- Spreads the cold from a refrigerant coil evenly over the wall of a centrifuge bowl.
- Datum: top of the bowl's floor, on the spindle axis.
- Bowl: 1 mm stainless steel, 452 mm outside; wall straight from height 25 up to the rim at 192. It conducts about 15 W/m·K.
- Coil: 8 mm tube, 453.5 mm inside diameter, turns 44 mm apart, centre line from height 38 to 170. Heat must pass well from bowl to jacket and from jacket to coil.
- A rubber seal grips the outside of the bowl down to height 182.5.
- Air friction heats the wall with an estimated 700 W. Midway between turns it should be no more than about 5 K warmer than at the tube.
- Foam encloses everything afterwards, so it cannot be serviced.
- Needed: 3,000 a year.

Between two turns, heat has to travel up to 22 mm along the wall. The 152 mm high jacket covers 0.215 m², so 700 W makes 3,260 W/m². In the bare 1 mm steel the wall would be about 53 K warmer midway (3,260 × 0.022² / (2 × 15 × 0.001)). With 0.5 mm of copper, at 390 W/m·K, it is about 4 K.

There is 0.75 mm between bowl and coil. The sheet takes 0.5 mm, and the rest is left for solder: 0.15 mm on the bowl's side and 0.1 mm on the coil's. Solder fills both gaps, because air there would block the heat.

The jacket runs from height 26 to 178. It starts just above the bowl's rounded corner, so a plain cylinder fits, and ends 4.5 mm below the seal. Both end turns of the coil lie fully on it.

It is a laser-cut strip, rolled round. The seam must stay open, so that the jacket can spring over the bowl before soldering. A closed ring would have only 0.3 mm of play on the bowl's diameter, and couldn't give. So there is a gap of 2.5 mm over the full height, which leaves a strip 1,420 mm long (π × 452.8 − 2.5). The bare steel in the gap is at most 1.25 mm from copper, which makes it only about 0.2 K warmer (3,260 × 0.00125² / (2 × 15 × 0.001)).

The part in build123d (millimetres):

```python
"""Jacket, drawn about the spindle axis; the top of the bowl's floor is at z = 112."""

from build123d import *

BOWL_R = 225
BOWL_T = 1
JACKET_R, JACKET_T, JACKET_Z = BOWL_R + BOWL_T + 0.15, 0.5, (138, 290)  # with a gap for the solder
SEAM_W = 2.5  # stays open, so that the jacket can spring over the bowl


def outline(*corners):
    """A face through corners (u, v) or (u, v, radius)."""
    with BuildSketch() as sketch:
        with BuildLine():
            Polyline([c[:2] for c in corners], close=True)
        make_face()
        for u, v, radius in (c for c in corners if len(c) == 3):
            fillet(sketch.vertices().sort_by_distance((u, v))[0], radius)
    return sketch.sketch


def turned(*corners):
    """A solid of revolution about z through corners (r, z) or (r, z, radius)."""
    with BuildPart() as solid:
        with BuildSketch(Plane.XZ):
            add(outline(*corners))
        revolve()
    return solid.part


def ring(outer, inner, z0, z1):
    return turned((inner / 2, z0), (outer / 2, z0), (outer / 2, z1), (inner / 2, z1))


with BuildPart() as jacket:
    add(ring(2 * (JACKET_R + JACKET_T), 2 * JACKET_R, *JACKET_Z))
    with Locations((JACKET_R, 0, sum(JACKET_Z) / 2)):  # the seam, right through and past both edges
        Box(4, SEAM_W, JACKET_Z[1] - JACKET_Z[0] + 2, mode=Mode.SUBTRACT)

result = jacket.part
```
